- Closes one side of an open instrument tower on a lander, between two parallel walls, and stiffens them against each other.
- Datum: lower front corner of the opening. The walls' facing sides are 206 mm apart and the opening is 500 mm high.
- It is joined to both walls along their full height.
- On one of the two panels a mast of about 1.2 kg is fixed outside, from 13 to 378 mm up, by two upright edges about 70 mm apart, 21 and 91 mm behind the datum.
- Load: entry at 60 g along the height, so about 700 N from the mast.
- Cables must be able to pass through; the whole tower should be light.
- Hot carbon dioxide, up to 460 °C, after the entry.
- Two a year.

A solid sheet would be heavier and block the cables, so the panel is a flat truss: 206 × 500 mm, with a zigzag of four diagonals that leaves five triangular windows. It is laser cut from 4 mm titanium grade 2 and needs no folding. All bars are 12 mm wide, the edges too, which gives the wall welds a continuous strip.

Three diagonals lie behind the mast. If they share its 700 N, each carries 233 × 229 / 122 = 440 N along its length. A bar of 12 × 4 mm, 229 mm between nodes and taken as pinned, buckles at π² × 105,000 × 64 / 229² = 1,260 N. At 3 mm it would buckle at 530 N, which leaves too little for the bending where the mast's edges cross the bars.

The model, in CadQuery:

```python
"""Bay panel, drawn lying flat: x runs to the rear, y up the tower. The opening's lower front corner is at (-56, 1227, 0)."""

from math import dist
import cadquery as cq

TOWER_TOP = 1727
PANEL_T = 4
CROSS_Y = -60
REAR_Y = 150
LATTICE_BAYS = 4
TIE_W = 12
FOOT_HIGH = 1227
BAY_Y = CROSS_Y + PANEL_T


def window(corners, bar):
    """The opening left by bars of that width along a triangle's sides."""
    sides = [dist(corners[k - 2], corners[k - 1]) for k in range(3)]
    centre = [sum(s * p[i] for s, p in zip(sides, corners)) / sum(sides) for i in (0, 1)]
    (ax, ay), (bx, by), (cx, cy) = corners
    keep = 1 - bar / 2 * sum(sides) / abs((bx - ax) * (cy - ay) - (cx - ax) * (by - ay))
    return [tuple(c + (v - c) * keep for c, v in zip(centre, p)) for p in corners]


def zigzag(first, second, start, end, bays, bar, upright=True):
    """Windows of a Warren truss between two edges; its first diagonal leaves the first edge at start."""
    inward, along = bar / 2 * (1 if second > first else -1), bar / 2 * (1 if end > start else -1)
    edges, start, end = (first + inward, second - inward), start + along, end - along
    nodes = [(edges[1], start), *[(edges[k % 2], start + (end - start) * k / bays) for k in range(bays + 1)], (edges[(bays + 1) % 2], end)]
    return [window([p if upright else p[::-1] for p in nodes[k : k + 3]], bar) for k in range(bays + 1)]


points = [(BAY_Y, FOOT_HIGH), (REAR_Y, FOOT_HIGH), (REAR_Y, TOWER_TOP), (BAY_Y, TOWER_TOP)]
windows = zigzag(BAY_Y, REAR_Y, TOWER_TOP, FOOT_HIGH, LATTICE_BAYS, TIE_W)
thickness = PANEL_T

panel = cq.Workplane("XY").polyline(points).close().extrude(thickness)
for corners in windows:
    panel = panel.cut(cq.Workplane("XY").polyline(corners).close().extrude(thickness))

result = panel
```
